Between a servo and a joint's last gear runs a countershaft. This part takes 3 N m from a gear wheel at one end of it and hands the torque on as a pinion at the other.

z runs along the shaft, from midway between its bearings.
- Shaft: plain, Ø5, slid in from one end after this part is in place. The bearings' inner rings, Ø7.4 outside, face us at z = ±20.
- Wheel: 3 mm thick, from z = −19.7 to −16.7, with a hexagon bore 9 mm across flats. It is bonded on.
- Driven gear: module 1, 45 teeth, shift −0.3, 20°, 30 mm away, from z = 8.5 to 13.5. The ratio is 3 to 1.
- A guard leaves a radius of 4.1 mm from z = −6.2 to 7.4, and 9.4 mm from there to 14.6.

Greased, reversing duty. The shaft must turn with the part and not wander. Build rate: 120 a year.

The shaft is plain and goes in last, so torque shouldn't pass through it. I join wheel seat and pinion by a sleeve, all in one piece, and the shaft only carries it.

The sleeve is Ø7 over a Ø5 bore, which fits the guard. At 3 N m it sees 60 MPa in shear. It is 39.9 mm long, so it spaces the two inner rings with 0.1 mm of play.

The ratio gives 15 teeth, and the 30 mm centres ask for a shift of +0.3, which also avoids undercut. The teeth run from z = 8 to 14, half a millimetre past the driven gear on each side. They carry 400 N and reverse, so the steel is 16MnCr5, case-hardened.

The wheel slides onto a hexagon of 8.96 mm and stops on a Ø12 hub. An M3 set screw in that hub locks the shaft. The blank is turned and reamed, the hexagon milled and the teeth hobbed.

CAD program (build123d, mm):

```python
"""Counter pinion. A quill between the countershaft's bearings: pinion, hub and a hexagon for the wheel."""

import math
from build123d import *

LEAD_IN = 0.3
COUNTER_PINION = (1, 15, 0.3)
BACKLASH = 0.04
PINION_FROM, PINION_TO, QUILL_D = 8, 14, 7
HUB_D, HUB_FROM, HUB_TO, HEX_AF, HEX_PLAY = 12, -16.7, -10.7, 9, 0.04
SET_SCREW_Z, SET_SCREW_ANGLE = (HUB_FROM + HUB_TO) / 2, 205
COUNTER_WHEEL_T = 3
PIN_D = 5
BEARING_FLANGE_T = 1
ARM_IN = 21
BEARING_Z = ARM_IN - BEARING_FLANGE_T
PAD_Z = BEARING_Z - 0.05
ALONG_X = Location(Plane.YZ)  # lays a turned piece's z along x


def polar(radius, angle):
    return radius * math.cos(math.radians(angle)), radius * math.sin(math.radians(angle))


def outline(points, plane=Plane.XZ):
    """A closed sketch through points; a third number is the radius of the arc that arrives there, + for clockwise."""
    with BuildSketch(plane) as sketch:
        with BuildLine():
            for a, b in zip(points, points[1:] + points[:1]):
                if len(b) > 2:
                    RadiusArc(a[:2], b[:2], b[2])
                else:
                    Line(a[:2], b)
        make_face()
    return sketch.sketch


def tip_radius(gear):
    module, teeth, shift = gear
    return module * (teeth / 2 + 1 + shift)


def gear_outline(gear, plane=Plane.XY):
    """Involute spur teeth at 20 degrees, one of them on +x."""
    module, teeth, shift = gear
    pressure = math.radians(20)
    pitch, tip = module * teeth / 2, tip_radius(gear)
    base, root = pitch * math.cos(pressure), tip - 2.25 * module
    involute = lambda angle: math.tan(angle) - angle
    thick = module * (math.pi / 2 + 2 * shift * math.tan(pressure)) - BACKLASH
    half = lambda r: math.degrees(thick / (2 * pitch) + involute(pressure) - involute(math.acos(min(base / r, 1))))
    radii, step = (root, (root + tip) / 2, tip), 360 / teeth
    with BuildLine() as tooth:
        for side in (-1, 1):
            ThreePointArc(*[polar(r, side * half(r)) for r in radii])
        RadiusArc(polar(tip, -half(tip)), polar(tip, half(tip)), -tip)
        RadiusArc(polar(root, half(root)), polar(root, step - half(root)), -root)
    with BuildSketch(plane) as sketch:
        make_face([edge.rotate(Axis.Z, k * step) for k in range(teeth) for edge in tooth.edges()])
    return sketch.sketch


def counter_pinion_section(teeth_r):
    """Half section of the counter pinion, with the given radius where the teeth lie."""
    bore, quill, hub, seat = PIN_D / 2, QUILL_D / 2, HUB_D / 2, HUB_FROM - COUNTER_WHEEL_T
    seat_r = HEX_AF / 2 + 0.6
    return [(bore, LEAD_IN - PAD_Z), (bore + LEAD_IN, -PAD_Z), (quill, -PAD_Z), (quill, seat), (seat_r - 0.9, seat), (seat_r, seat + 0.5), (seat_r, HUB_FROM),
            (hub, HUB_FROM), (hub, HUB_TO), (quill, HUB_TO), (quill, PINION_FROM), (teeth_r, PINION_FROM), (teeth_r, PINION_TO), (quill, PINION_TO),
            (quill, PAD_Z), (bore + LEAD_IN, PAD_Z), (bore, PAD_Z - LEAD_IN)]


with BuildPart() as pinion:
    revolve(outline(counter_pinion_section(HUB_D / 2)), Axis.Z)
    with BuildSketch(Plane.XY.offset(PINION_FROM)):
        add(gear_outline(COUNTER_PINION))
        Circle(QUILL_D / 2 + 1, mode=Mode.SUBTRACT)
    extrude(amount=PINION_TO - PINION_FROM)
    with BuildSketch(Plane.XY.offset(HUB_FROM)):
        Circle(HUB_D)
        RegularPolygon((HEX_AF - HEX_PLAY) / 2, 6, major_radius=False, mode=Mode.SUBTRACT)
    extrude(amount=-COUNTER_WHEEL_T, mode=Mode.SUBTRACT)
    with Locations(Rot(0, 0, SET_SCREW_ANGLE) * Pos(HUB_D / 2, 0, SET_SCREW_Z) * ALONG_X):
        Hole(3 / 2, HUB_D / 2)

result = pinion.part
```
